A suspension arm on our carrying robot needs an upper end stop. The arm's nose comes up between two hexagonal pillars, 17 mm across flats with M6 threads in their tops, standing 48 mm apart. It hits a rubber buffer, 20 mm across and 15 high, which hangs midway between the pillars, level with their tops, from an M6 stud 7 mm long. Your part ties the pillars together and carries that buffer.

The worst case is a hump that leaves one side of the laden robot standing on its drive wheel alone, with the load off to that side. The buffer then pushes up with 4.0 kN. A tyre runs close by, so stay within 20 mm of the line through the pillars. A running belt and its pulley leave only 17 mm free above the pillars' tops. Two per robot, 400 a year, indoors in dust.

This is a short beam, 48 mm between supports, pushed up in the middle over the buffer's 20 mm. The moment is 4,000/4 × (48 − 20/2) = 38 Nm if I ignore any clamping at the ends. The weakest section is at the buffer's thread, where a 24 mm wide strip keeps 18 mm. In S235, 8 mm of thickness gives 198 MPa, below the 235 MPa yield; 6 mm would give 352 MPa and bend. The 8 mm also takes the whole 7 mm stud.

So it is a plain strip, 24 by 72 by 8 mm, with rounded corners. It is laser cut, then drilled 6.6 mm for the two pillar screws and tapped M6 in the centre. The width covers the pillars' 17 mm flats and stays 12 mm either side of their line, clear of the tyre. With button-head screws, whose heads are 3.3 mm high, it all stands 11.3 mm above the pillars' tops, within the 17 mm under belt and pulley. Zinc plating is enough for a dry building.

The part in build123d (millimetres):

```python
"""Stop plate."""

from build123d import *

ADD, CUT = Mode.ADD, Mode.SUBTRACT
LOW = (Align.CENTER, Align.CENTER, Align.MIN)
SIDES = (-1, 1)  # toward one pillar and the other, along y
CLEAR = {3: 3.4, 4: 4.5, 5: 5.5, 6: 6.6, 8: 9.0}
STOP_PILLAR_OFF = 24
STOP_PLATE_T = 8


def rods(d, z0, z1, places=((0, 0),), mode=ADD, plane=Plane.XY):
    with Locations(*[plane.location * Pos(x, y, z0) for x, y in places]):
        Cylinder(d / 2, z1 - z0, align=LOW, mode=mode)


def holes(d, z0, z1, places=((0, 0),), plane=Plane.XY):
    rods(d, z0, z1, places, CUT, plane)


def rounded(w, h, radius, at=(0, 0)):
    with BuildSketch() as shape:
        with Locations(at):
            RectangleRounded(w, h, radius)
    return shape.sketch


STOP_PLATE_HOLES = [(0, k * STOP_PILLAR_OFF) for k in SIDES]

with BuildPart() as plate:
    extrude(rounded(24, 2 * STOP_PILLAR_OFF + 24, 5), STOP_PLATE_T)
    holes(CLEAR[6], 0, STOP_PLATE_T, STOP_PLATE_HOLES)
    holes(6, 0, STOP_PLATE_T)

result = plate.part
```
